A linear motor's coils run between two facing rows of magnets. This part backs one row, closes its magnetic circuit and holds it against the pull of the other row, about 550 N.

Datum: rear long edge, mid-length, in mm.
- Magnets: sixteen blocks 12 x 30 x 4 at 14 pitch along the length, poles alternating, bonded on, covering 10 to 40 from the rear edge. Their faces must stand 3.5 above the inner face. Gap field about 0.6 T.
- Spacer bar: 224 long, 7 wide, along the rear edge against the inner face. Seven M3 threads at 34 pitch, 4 from the edge.
- Outside: one copy lies on a flat bed; over the other a moving bridge passes 4.2 above the inner face. No screw may stand proud.

The magnets may shift the gap by no more than 0.1. Room air. Two per motor, 600 a year.

The yoke has to carry flux, so it is mild steel. I start from 40 x 4 bright flat bar, sawn to 224 mm, mill it, grind both faces to 3.5 mm and plate it with black nickel. Grinding matters because these faces set the motor's gap.

Each magnet lies in a nest 0.5 mm deep, which leaves the required 3.5 standing out. The nests are 12.2 mm wide and hold the pitch while the glue sets. They are open at the front edge for the cutter, and their round inner ends clear the magnets' square corners.

Under a nest 3 mm of steel remains. Half a pole's flux gives 0.6 x 6 / 3 = 1.2 T there, plus leakage, which mild steel carries. As a 33 mm cantilever of that thickness, the plate bends about 0.02 mm under 550 N.

The seven holes are countersunk on the outer face, so the screws lie flush and 0.7 mm stays free under the bridge.

CAD program (build123d, mm):

```python
"""Side yoke."""

from collections import namedtuple
from build123d import *

POLES = 16
POLE_PITCH = 14
YOKE_W = 40
YOKE_T = 3.5
YOKE_SCREW_Y = 4
YOKE_SCREW_PITCH = 34
MAGNET_W = 12
MAGNET_L = 30
NEST_W, NEST_DEPTH, NEST_R = MAGNET_W + 0.2, 0.5, 2.5  # a nest in the yoke places each magnet
TRACK_L = POLES * POLE_PITCH
UP = (0, 0, 1)
BELOW = (Align.CENTER, Align.CENTER, Align.MAX)
BEHIND = (Align.CENTER, Align.MIN, Align.MIN)


def row(count, pitch, middle=0):
    return [middle + (i - (count - 1) / 2) * pitch for i in range(count)]


def grid(xs, ys, z):
    return [(x, y, z) for y in ys for x in xs]


Holes = namedtuple("Holes", "at d depth tap bore sink out", defaults=(None, None, 0, UP))
YOKE_SCREW_XS = row(7, YOKE_SCREW_PITCH)
YOKE_HOLES = Holes(grid(YOKE_SCREW_XS, [YOKE_SCREW_Y], YOKE_T), 3.4, YOKE_T, sink=6.72)  # ISO 10642 M3


def drill(*patterns):
    """Cuts hole patterns in the part that is being built."""
    for holes in patterns:
        with Locations(*[Plane(at, z_dir=holes.out).location for at in holes.at]):
            for d, depth in filter(None, [(holes.d, holes.depth), holes.tap, holes.bore]):
                Cylinder(d / 2, depth, align=BELOW, mode=Mode.SUBTRACT)
            if holes.sink:
                Cone(0, holes.sink / 2, holes.sink / 2, align=BELOW, mode=Mode.SUBTRACT)


with BuildPart() as yoke:
    Box(TRACK_L, YOKE_W, YOKE_T, align=BEHIND)
    with BuildSketch():
        with Locations(*grid(row(POLES, POLE_PITCH), [YOKE_W], 0)):
            RectangleRounded(NEST_W, 2 * (MAGNET_L + NEST_R), NEST_R)
    extrude(amount=NEST_DEPTH, mode=Mode.SUBTRACT)
    drill(YOKE_HOLES)

result = yoke.part
```
